A palletising robot stands on a column, whose stiffness decides how steadily the arm places cartons. This part is the column's shaft.

- It joins a round sole plate below to a head plate above. Their facing surfaces are 1,075.5 mm apart.
- The sole is Ø330 mm. Eight M12 screws on a 290 mm circle hold it down, at 22.5° and every 45° on. Their Ø18 heads need a key from above.
- The head is 210 mm square with R20 corners, overlaid by a Ø245 disc.
- The arm loads the top with up to 740 N m, in bending from any side or in twist.
- Under that bending the top may tilt by 0.2 mrad at most.
- The hall is damp and hosed daily.
- 1,000 a year.

Stiffness governs here. I take square hollow section in stainless 304, 200 × 200 mm with a 6 mm wall, and saw it square to 1,075.5 mm. Its second moment of area is about 28 million mm⁴, so 740 N m tilts the top by 740,000 × 1,075.5 / (193,000 × 28,000,000) = 0.15 mrad. A 4 mm wall would give 0.21 and miss the limit.

The outside corners have a 15 mm radius and reach 135 mm from the axis. They point between the sole's screws, and the flats stay 25 mm clear of the nearest heads, so a key goes straight down. The head plate overhangs each flat by at least 5 mm, which leaves a ledge for a fillet weld.

Stainless needs no paint that hosing or a knock could break. The tube has no holes, so once both ends are welded only the plates can let water in. It is polished after welding.

The model, in build123d:

```python
"""Pedestal tube."""

from build123d import *

CASTOR_H = 118
FLOOR_T = 8
DECK_T = 12
FORK_H = 100
DECK_Z = CASTOR_H + FLOOR_T + FORK_H + DECK_T
MOUNT_Z, COLUMN_W, COLUMN_WALL, COLUMN_CORNER = 1345, 200, 6, 15
SOLE_T = 12
HEAD_T = 19.5
COLUMN_H = MOUNT_Z - HEAD_T - SOLE_T - DECK_Z
CUT = Mode.SUBTRACT


def box_section(w, h, wall, corner):
    with BuildSketch() as section:
        RectangleRounded(w, h, corner)
        RectangleRounded(w - 2 * wall, h - 2 * wall, corner - wall, mode=CUT)
    return section.sketch


with BuildPart() as tube:
    extrude(box_section(COLUMN_W, COLUMN_W, COLUMN_WALL, COLUMN_CORNER), COLUMN_H)

result = tube.part
```
